- Holds the oil felts under a vacuum pump's ball bearing, as a cartridge changed from below every few years.
- Heights in mm from the inner face of the bottom cover, on which it stands.
- Room: Ø45 bore, up to 12.5, where the bearing's retainer begins.
- Felts: Ø41, 10 thick in all, to be held at 9 by a closing ring, Ø42.8 × 1.5. They hold 5 ml of ester oil.
- Spinning nut: Ø10 lower end at 4.5, on the axis. Felt tongues rub on it, so the cup must not turn.
- Cover: has a central slot, 24 × 5 and 3.3 deep.
- With the cover off, a service man must be able to grip the cup and pull it straight down.
- Warm oil and foreline vacuum. 2,000 a year.

This is a small cup with one loose ring to close it, needed 2,000 times a year and again at each service. Moulding suits that, and a thermoplastic lets the ring be welded on without screws near the bearing. PPS with 40 % glass withstands warm ester oil and keeps its size.

The cup is 12 mm high, which leaves 0.5 mm below the retainer. Floor and wall are 1.5 mm thick, and the wall leans by about 1° to leave the mould. At its widest it is Ø44.6, so it slides out of the Ø45 bore.

A step 1.5 mm deep at the mouth seats the ring flush. From there to the floor is 9 mm, so the ring squeezes the felts' rim by a tenth and stops them turning.

Under the floor stands a rib, 20 mm long, 1.2 mm thick and 3 mm deep. In the cover's slot it keeps the cup from turning, and with the cover off it is the grip for pliers.

The model, in build123d:

```python
"""Oil cup."""

from build123d import *

DRAFT = 1
OIL_R = 22.5
OIL_CUP_H = 12
CUP_WALL = 1.5
PULL_RIB = (20, 1.2, 3)


def outline(corners):
    """The face inside a list of corners."""
    with BuildSketch() as sketch:
        with BuildLine():
            Polyline([c[:2] for c in corners], close=True)
        make_face()
        for x, y, size in (c for c in corners if len(c) == 3):
            corner = sketch.vertices().sort_by_distance((x, y, 0))[0]
            (fillet if size > 0 else chamfer)(corner, abs(size))
    return sketch.face()


def turned(profile, mode=Mode.ADD):
    revolve(Plane.XZ * outline(profile), Axis.Z, mode=mode)


LID_R, LID_Z = OIL_R - 1.1, OIL_CUP_H - CUP_WALL
OIL_CUP = [(0, 0), (OIL_R - 0.4, 0, 1), (OIL_R - 0.2, OIL_CUP_H), (LID_R, OIL_CUP_H), (LID_R, LID_Z),
           (OIL_R - 0.2 - CUP_WALL, LID_Z), (OIL_R - 0.4 - CUP_WALL, CUP_WALL, 0.5), (0, CUP_WALL)]

with BuildPart() as cup:
    turned(OIL_CUP)
    with BuildSketch():
        Rectangle(*PULL_RIB[:2])
    extrude(amount=-PULL_RIB[2], taper=DRAFT)

result = cup.part
```
